Round the mouth of a vacuum oven's chamber runs a rim that carries the door's silicone gasket. The chamber's room is 415 x 345 mm with 25 mm corners, and its 2.5 mm stainless wall meets the rim's back, flush inside. Measured outward from the room's edge, the gasket's bead bears on the front from 0.3 to 9.3 mm; the gasket also hooks 6 mm behind the rim's outer edge, in a groove made for a thickness of 5 mm. On assembly the rim must pass from behind through a frame opening of 439 x 369 mm. Under vacuum a glass pane presses on the bead with 14.5 kN, and the gasket can follow only 0.1 mm of unevenness in the rim. 1,200 chambers are welded each year.

Flatness matters more than strength here. The 14.5 kN spreads over about 1.5 m of bead, and bends the part that overhangs the wall to only some 6 MPa.

The rim is 304 bar, bent on edge into a frame and welded to the chamber. A ring cut from plate would use only about a tenth of the plate. The heat of welding moves the rim, so its front is milled afterwards, flat within 0.1 mm and down to the 5 mm that the gasket grips. The bar therefore starts thicker.

It is 11 mm wide. The bead ends 1.7 mm inside its outer edge, and behind it 8.5 mm stand out from the wall: 6 for the gasket's hook and 2.5 for the weld.

Outside it measures 437 x 367 mm, which leaves 1 mm all round as it passes the frame.

The part in CadQuery (millimetres):

```python
"""Chamber lip."""

import cadquery as cq

ROOM_W = 415
ROOM_H = 345
ROOM_R = 25
LIP_T = 5
LIP_W = 11
inner = 0
outer = LIP_W
y0 = 0
y1 = LIP_T


def rounded_block(offset):
    return (
        cq.Workplane("XZ")
        .workplane(offset=-y1)
        .rect(ROOM_W + 2 * offset, ROOM_H + 2 * offset)
        .extrude(y1 - y0)
        .edges("|Y")
        .fillet(ROOM_R + offset)
    )


ring = rounded_block(outer).cut(rounded_block(inner))

result = ring
```
